A cast cover protects the motor cables on one side of a robot's wrist, and the joint between cover and housing has to keep out die spray and dust. Both faces are machined flat. Take the wrist's bending axis as zero, x across and y toward the forearm. The cover's edge follows a 96 mm radius round zero and a 52 mm radius round (0, 196). Hollow flanks of 82 mm radius, centred on (±140, 140), join the two. M6 screws sit at (±54, −64), (±73, 42) and (±32, 220). Inside the joint, a bearing bore of 125 mm round zero must stay open, and two cables cross near (±5, 187). Oil may reach the joint, at up to 45 °C. 150 sets go out a year.

Two flat machined faces need little thickness, so 0.5 mm of oil-proof gasket paper fills the tool marks without letting the screws settle much. It is laser-cut from sheet, as 150 a year would not repay a die.

The outside follows the cover's edge exactly, so a misplaced gasket shows at once. One window, 20 mm in from the edge all round, leaves a closed band. The band is wide enough to run inside the screws as well as outside them. The holes are 6.6 mm and sit 12 to 13 mm in from the edge, so at least 3 mm of paper remains on their inner side and the sheet does not tear when it is handled.

Round the axis the window has a 76 mm radius, 13 mm clear of the bearing bore. At the cables it is over 60 mm wide.

CAD program (CadQuery, mm):

```python
"""Cable cover gasket."""

import math
import cadquery as cq

CLEAR = {3: 3.4, 4: 4.5, 5: 5.5, 6: 6.6, 8: 9, 10: 11, 12: 13.5, 16: 17.5, 20: 22, 30: 33}
GASKET_T = 0.5


def polar(r, angle):
    return r * math.cos(math.radians(angle)), r * math.sin(math.radians(angle))


def belt_arcs(circles, inset=0.0):
    """A belt laid counter-clockwise round circles (x, y, r), r < 0 for a hollow: (centre, radius, from, to) for each."""
    circles = [(x, y, r - inset) for x, y, r in circles]
    normals = [math.degrees(math.atan2(b[1] - a[1], b[0] - a[0]) - math.acos((a[2] - b[2]) / math.dist(a[:2], b[:2])))
               for a, b in zip(circles, circles[1:] + circles[:1])]
    return [(cq.Vector(x, y), r, a, a + ((b - a) % 360 if r > 0 else -((a - b) % 360)))
            for (x, y, r), a, b in zip(circles, normals[-1:] + normals, normals)]


def belt(circles, inset=0.0):
    """The outline of that belt: arcs and their tangents."""
    arcs = [[(c + cq.Vector(*polar(r, t))).toTuple()[:2] for t in (a, (a + b) / 2, b)]
            for c, r, a, b in belt_arcs(circles, inset)]
    start, middle, end = arcs[0]
    outline = cq.Workplane("XY").moveTo(*start).threePointArc(middle, end)
    for start, middle, end in arcs[1:]:
        outline = outline.lineTo(*start).threePointArc(middle, end)
    return outline.close()


NEAR_COVER = [(0, 0, 96), (140, 140, -82), (0, 196, 52), (-140, 140, -82)]
NEAR_SCREWS = [(s * x, z) for s in (-1, 1) for x, z in ((54, -64), (73, 42), (32, 220))]
thickness = GASKET_T
d = CLEAR[6]

window = belt(NEAR_COVER, 20).extrude(thickness)
holes = cq.Workplane("XY").pushPoints(NEAR_SCREWS).circle(d / 2).extrude(thickness)

result = belt(NEAR_COVER).extrude(thickness).cut(window).cut(holes)
```
